- Dresses the turning neck of a robot and keeps dust out of the shoulder below.
- Datum: neck axis, heights from the floor.
- Inside it: a round stem of 25.5 mm radius, with a centring band of 26 mm radius at 1,080 to 1,083 mm. The cover turns with the stem, ±120°.
- Two screw heads on opposite sides of the stem at 1,015 mm, 7.6 mm across, reaching 27.2 mm radius. They are fitted after the cover.
- Above: a wide barrel on the stem, its underside at about 1,094 mm.
- Around: a fixed shoulder cap with a hole of 51 mm radius, underside at 1,037 mm, top at 1,040.
- Above the cap, stay within 30 mm radius, so that the nodding head leaves room for fingers.
- No visible fixings. Indoors. 3,000 a year.

The barrel above and the screw heads below can trap this cover, so it needs no fasteners of its own. It is one PC-ABS moulding: a tube, a flange and a short collar.

The collar runs down to the screw heads. Two notches, 8.4 mm wide at the mouth, sit over the heads, which sets the height and makes the cover turn with the stem. Near the top, the bore clears the centring band by about 0.1 mm.

The flange reaches 54 mm radius, 3 mm further than the cap's hole, and runs 1 mm below the cap. Dust has to turn two corners to get in, and nothing rubs.

Inside and outside of the tube both have 0.55° of draft, so its wall goes from 3 mm at the flange to 1.9 mm at the top. The outside stays under 29 mm radius.

The model, in FreeCAD:

```python
"""Neck cover, upright about the neck axis. Here z = 0 is the underside of the flange, 1,033.5 mm above the floor."""

import FreeCAD as App
import Part
from FreeCAD import Vector
from math import radians, sin, tan

WALL = 3
THIN_WALL = 2.5
CORNER_R = 1.3
RIM_Z = 25
NECK_R = 28.5
CHASSIS_T = 6.35
CHASSIS_Z = RIM_Z + WALL
CHASSIS_TOP = CHASSIS_Z + CHASSIS_T
POST_L = 157.4
DECK_T = 4.76
DECK_Z = CHASSIS_TOP + POST_L
DECK_TOP = DECK_Z + DECK_T
UPRIGHT_L = 780
NECK_PLATE_Z = DECK_TOP + UPRIGHT_L
SPIGOT_D = 45
SPIGOT_RISE = 19
SPIGOT_HOLES = (10.5, 19.5)
SPIGOT_Z = NECK_PLATE_Z + SPIGOT_RISE
TILT_Z = 1137
STEM_R = SPIGOT_D / 2 + WALL
KNUCKLE_R = 43
COVER_Z, COVER_TOP, COVER_FLANGE_R = 1033.5, TILT_Z - KNUCKLE_R + 0.2, 54


def slope(angle):
    return tan(radians(angle))


def section(points):
    """A closed face in the YZ plane through (u, v) corners; a third number rounds that corner."""
    corners = [Vector(0, p[0], p[1]) for p in points]
    count = len(points)
    starts, ends, arcs = [], [], []
    for i, corner in enumerate(corners):
        if len(points[i]) < 3:
            starts.append(corner)
            ends.append(corner)
            arcs.append(None)
            continue
        radius = points[i][2]
        back = (corners[i - 1] - corner).normalize()
        ahead = (corners[(i + 1) % count] - corner).normalize()
        half = back.getAngle(ahead) / 2
        start = corner + back * (radius / tan(half))
        end = corner + ahead * (radius / tan(half))
        middle = corner + (back + ahead).normalize() * (radius / sin(half) - radius)
        starts.append(start)
        ends.append(end)
        arcs.append(Part.Arc(start, middle, end).toShape())

    edges = []
    for i in range(count):
        if arcs[i]:
            edges.append(arcs[i])
        edges.append(Part.LineSegment(ends[i], starts[(i + 1) % count]).toShape())
    return Part.Face(Part.Wire(edges))


bore, height = STEM_R + 0.15, COVER_TOP - COVER_Z
lean, foot = height * slope(0.55), SPIGOT_Z + SPIGOT_HOLES[1] - COVER_Z

collar = [(bore, 0), (bore + 0.25, foot), (bore + THIN_WALL - 0.25, foot), (bore + THIN_WALL, 0, CORNER_R)]
cover = section([
    *collar,
    (COVER_FLANGE_R, 0),
    (COVER_FLANGE_R, THIN_WALL),
    (NECK_R + 0.2, THIN_WALL, 1),
    (NECK_R + 0.2 - lean, height),
    (bore + lean, height),
]).revolve(Vector(0, 0, 0), Vector(0, 0, 1), 360)

# notches that sit on the stem's two screw heads
notch = section([(-4.2, foot), (4.2, foot), (3.9, foot + 3.85, 2), (-3.9, foot + 3.85, 2)])
notch.translate(Vector(-(NECK_R + 1), 0, 0))
cover = cover.cut(notch.extrude(Vector(2 * (NECK_R + 1), 0, 0)))

result = cover
Part.show(result)
```
